Please design the inboard half of a rover wheel's drum. The drum must stay shut, so that snow can't collect in it.

Measure from the wheel's mid-plane. The drum reaches 76 mm inboard. At 2.4 mm the rim meets a flat web plate of 482 mm diameter. Round the hub, a separate dished part closes the drum; its mouth is 170 mm across and ends at the inboard face.

A rubber tread is bonded over the outside, and is 500 mm across and 166 wide with its cleats. The rover turns by skidding, so the cleats need depth at the wheel's side as well as on the crown.

A bump puts 800 N on the wheel. The sealed air goes from 30 to -40 °C; a stick-on membrane of 19 mm can cover an opening. We make four a year and can't pay for press tools.

Spinning suits four round shells: it needs one mandrel and no press tool. I use 1.21 mm 5052-H32, which spins and welds well.

The profile has three parts. A cylinder of 482 mm meets the web's edge. A cone then drops from 241 to 208 mm radius over 29 mm of width. A flat wall runs in to the 170 mm eye, where the dished part is welded. The cone gives the cleats up to 42 mm of depth at the side, against 9 mm on the crown, and it stiffens the thin shell. Corners have a 6 mm inside radius.

Air shut in at 30 °C would lose 23 kPa at -40 °C. On the flat wall's 113,000 mm² that is 2,600 N, enough to bow the wall by about 1 mm, and to draw moisture in through any flaw in a weld. A 3 mm hole at 110 mm radius lets the drum breathe, with flat metal round it for the membrane.

The model, in CadQuery:

```python
"""Inner rim. z = 0 is its inboard face, 76 mm from the wheel's mid-plane; z runs outboard, toward the web."""

import cadquery as cq

SKIN = 1.21
DRIVE_T = 4.76
WEB_T = DRIVE_T
VENT_D = 3
RIM_R, RIM_HALF, RIM_CROWN, RIM_SIDE_R, RIM_CORNER = 241, 76, 47, 208, 6
RIM_EYE = 170
WHEEL_VENT_AT = (110, 0)


def pierce(body, places, d, reach=10):
    """Through holes in the sheet that lies at z = 0."""
    return body.cut(cq.Workplane("XY").pushPoints(places).circle(d / 2).extrude(reach, both=True))


RIM_SECTION = [(0, 0), (RIM_SIDE_R, 0), (RIM_R, RIM_HALF - RIM_CROWN), (RIM_R, RIM_HALF - WEB_T / 2)]


def make_outer_rim():
    dish = (
        cq.Workplane("XZ")
        .polyline([*RIM_SECTION, (0, RIM_HALF - WEB_T / 2)])
        .close()
        .revolve(360, (0, 0, 0), (0, 1, 0))
        .edges("%CIRCLE and (not >Z)")
        .fillet(RIM_CORNER + SKIN)
        .faces(">Z")
        .shell(-SKIN)
    )
    return pierce(dish, [(0, 0)], RIM_EYE)


result = pierce(make_outer_rim(), [WHEEL_VENT_AT], VENT_D)
```
